- Houses a quarter-turn ball valve on a vacuum manifold and carries the pump hose, 3/8 inch bore, at its outer end.
- Datum: centre of the 14 mm ball, on the flow axis.
- Outward: a PTFE seat, 12.06 mm across, is pressed in with its back at 7.2 mm.
- Inward: an end cap with an M16 x 1 spigot, 5.5 mm long, tightens against the body at 10.5 mm.
- Square to the flow: a 5.96 mm stem. Its thrust washer (7.9 mm) rests at 8.5 mm, under an 8.25 mm packing and an M9 x 0.75 gland that starts at 11.2 mm.
- The lever's flat spans 16 to 18.5 mm. It points outward when open and shuts 90° to either side, where shoulders reaching 10 mm from the stem axis must be stopped.
- Hands push 100 N, up to 54.7 mm from the stem axis.
- 150 l/min with little loss; 20 mbar absolute; -20 to +60 °C; resin vapour.
- Yearly need: 20,000.

Barrel, neck, lever stop and hose barb are one piece, so there is no joint to leak between ball and hose. A forging in CW617N brass gives the neck and stop without milling them from a block. The die parts on the plane of the flow and stem axes.

The 15 mm chamber clears the ball by 0.5 mm and is also the core size for the M16 thread. Over that thread the barrel grows from 18.4 to 19.5 mm, which keeps the wall near 1.7 mm.

The stop lug stands behind the stem, 6.5 mm thick, and serves both shut positions, one on each flank. At the lever's tip 100 N gives 5,470 ÷ 8.6 = 636 N on the lug. Acting 2.9 mm above its root, that is 636 × 2.9 ÷ 17.3 mm³ = 107 MPa, 24% below the yield of brass as forged, about 140. A 5 mm lug would bend: 636 × 2.9 ÷ 10.6 mm³ = 174 MPa, 24% above yield. The lever's designer is asked to move its stop faces from 2.5 to 3.25 mm off the stem axis, so that the lever still turns the full 90° to the thicker lug.

Three 10.4 mm ridges stretch the hose 9%. Their steep sides face the valve, so the hose slides on easily and resists pulling off. The 7 mm bore leaves 1.25 mm of wall at the barb's root.

The model, in FreeCAD:

```python
"""Pump valve body."""

import math

import FreeCAD as App
import Part
from FreeCAD import Vector

BORE = 7
FORGE_DRAFT = 4
MOUTH_X, MOUTH_D, STEP_X, BARREL_D = -10.5, 19.5, -3, 18.4
CAP_THREAD = 16
CAP_TAP = 6.8
CHAMBER_D, CHAMBER_X = 15, 5
SEAT_D = 12
SEAT_BACK = 7.2
NECK_D, NECK_Y = 11, 14.5
LUG_BACK, LUG_FRONT, LUG_Y = -10.3, -7.5, 18.5
LUG_T = 6.5  # the lever's stop faces must stand half of this off the stem axis
BARB_START, BARB_END, BARB_RIDGES = 10.2, 33, (15, 20.5, 26)  # for 3/8 inch hose, which the ridges stretch by 9%
BARB_D, BARB_ROOT, BARB_TIP = 10.4, 9.5, 8.8
WAIST_D = 16
OCTAGON_X = 13
STEM_D = 6
COLLAR_D = 8
COLLAR_Y = (9, 9.7)
THRUST_T = 0.5
PACKING_D = 8.25
GLAND_D = 9
GLAND_TAP = 3.8
GLAND_SINK = 9.5
THRUST_Y = COLLAR_Y[0] - THRUST_T
BARREL = [(MOUTH_D, MOUTH_X), (MOUTH_D, STEP_X - 0.3), (BARREL_D, STEP_X + 0.3)]
NECK_ROOT = [(NECK_D + 4.5, 4), (NECK_D, 10.2)]
SEAT_RECESS = [(SEAT_D + 0.3, CHAMBER_X), (SEAT_D, CHAMBER_X + 0.3), (SEAT_D, SEAT_BACK)]
CHAMBER = [(CHAMBER_D + 1.4, MOUTH_X), (CHAMBER_D, MOUTH_X + 0.7), (CHAMBER_D, CHAMBER_X), *SEAT_RECESS]
BARB = [(BARREL_D, BARB_START - 0.8), (BARREL_D - 1.6, BARB_START), (BARB_ROOT, BARB_START),
        *[p for x in BARB_RIDGES for p in ((BARB_ROOT, x - 0.5), (BARB_D, x), (BARB_D, x + 0.4))], (BARB_TIP, BARB_END)]

X_AXIS, Y_AXIS, Z_AXIS = Vector(1, 0, 0), Vector(0, 1, 0), Vector(0, 0, 1)


def turned(outline, axis, blends=(), radius=1):
    """Revolves an outline, closed to its axis; blends are the corners to round."""
    across = Y_AXIS if axis == X_AXIS else X_AXIS
    corners = [(0, outline[0][1]), *outline, (0, outline[-1][1])]
    points = [across * (d / 2) + axis * at for d, at in corners]
    edges = []
    start = points[0]
    for i in range(1, len(points)):
        corner = points[i]
        if corners[i] in blends:
            back = (points[i - 1] - corner).normalize()
            ahead = (points[i + 1] - corner).normalize()
            half_angle = back.getAngle(ahead) / 2
            setback = radius / math.tan(half_angle)
            middle = corner + (back + ahead).normalize() * (radius / math.sin(half_angle) - radius)
            end = corner + ahead * setback
            edges.append(Part.makeLine(start, corner + back * setback))
            edges.append(Part.Arc(corner + back * setback, middle, end).toShape())
            start = end
        else:
            edges.append(Part.makeLine(start, corner))
            start = corner
    edges.append(Part.makeLine(start, points[0]))
    return Part.Face(Part.Wire(edges)).revolve(Vector(0, 0, 0), axis, 360)


def stop_lug():
    """The two halves of the stop lug, drafted from the parting plane."""
    half = LUG_T / 2
    inset = half * math.tan(math.radians(FORGE_DRAFT))
    shelf = NECK_Y - 0.2
    root = [Vector(x, y, 0) for x, y in (
        (LUG_BACK, 8), (-4, 8), (-4, shelf), (LUG_FRONT, shelf), (LUG_FRONT, LUG_Y), (LUG_BACK, LUG_Y))]
    crest = [Vector(x, y, half) for x, y in (
        (LUG_BACK + inset, 8 + inset), (-4 - inset, 8 + inset), (-4 - inset, shelf - inset),
        (LUG_FRONT - inset, shelf - inset), (LUG_FRONT - inset, LUG_Y - inset), (LUG_BACK + inset, LUG_Y - inset))]
    parting = Part.makePolygon(root + root[:1])

    # lower half, with a sharp inner corner
    bottom = [Vector(p.x, p.y, -half) for p in crest]
    lower = Part.makeLoft([parting, Part.makePolygon(bottom + bottom[:1])], True, True)

    # upper half, whose inner corner opens into a quarter cone
    corner = root[3]
    low = root[:4] + root[3:] + root[:1]
    high = crest[:3] + [Vector(LUG_FRONT, shelf - inset, half), Vector(LUG_FRONT - inset, shelf, half)] + crest[4:] + crest[:1]
    faces = [Part.Face(parting)]
    rim = []
    for i in range(7):
        if i == 3:
            middle = Vector(LUG_FRONT - inset * math.sqrt(0.5), shelf - inset * math.sqrt(0.5), half)
            rim.append(Part.Arc(high[i], middle, high[i + 1]).toShape())
            faces.append(Part.makeLine(corner, high[i + 1]).revolve(corner, Z_AXIS, 90))
        else:
            rim.append(Part.makeLine(high[i], high[i + 1]))
            faces.append(Part.Face(Part.makePolygon([low[i], low[i + 1], high[i + 1], high[i], low[i]])))
    faces.append(Part.Face(Part.Wire(rim)))
    upper = Part.makeSolid(Part.makeShell(faces))
    return [upper, lower]


def body_blank(barrel):
    """A valve's barrel with its neck and stop lug."""
    blank = turned(barrel, X_AXIS, blends=[(d, x) for d, x in barrel if d >= WAIST_D and MOUTH_X < x < OCTAGON_X])
    neck = turned([*NECK_ROOT, (NECK_D, NECK_Y)], Y_AXIS, blends=NECK_ROOT[1:], radius=3)
    blank = blank.fuse(neck).removeSplitter()
    for half in stop_lug():
        blank = blank.fuse(half)
    return blank.removeSplitter()


body = body_blank(BARREL + BARB)
body = body.cut(turned(CHAMBER, X_AXIS))
body = body.cut(turned([(CAP_THREAD, MOUTH_X), (CAP_THREAD, MOUTH_X + CAP_TAP)], X_AXIS))
body = body.cut(turned([(BORE, 0), (BORE, BARB_END)], X_AXIS))
body = body.cut(turned(
    [(STEM_D, 0), (STEM_D, THRUST_Y), (COLLAR_D, THRUST_Y), (COLLAR_D, THRUST_Y + 0.3), (PACKING_D, THRUST_Y + 0.3),
     (PACKING_D, NECK_Y - GLAND_TAP), (GLAND_D, NECK_Y - GLAND_TAP), (GLAND_D, NECK_Y - (GLAND_SINK - GLAND_D) / 2),
     (GLAND_SINK, NECK_Y)], Y_AXIS))

result = body.removeSplitter()
Part.show(result)
```
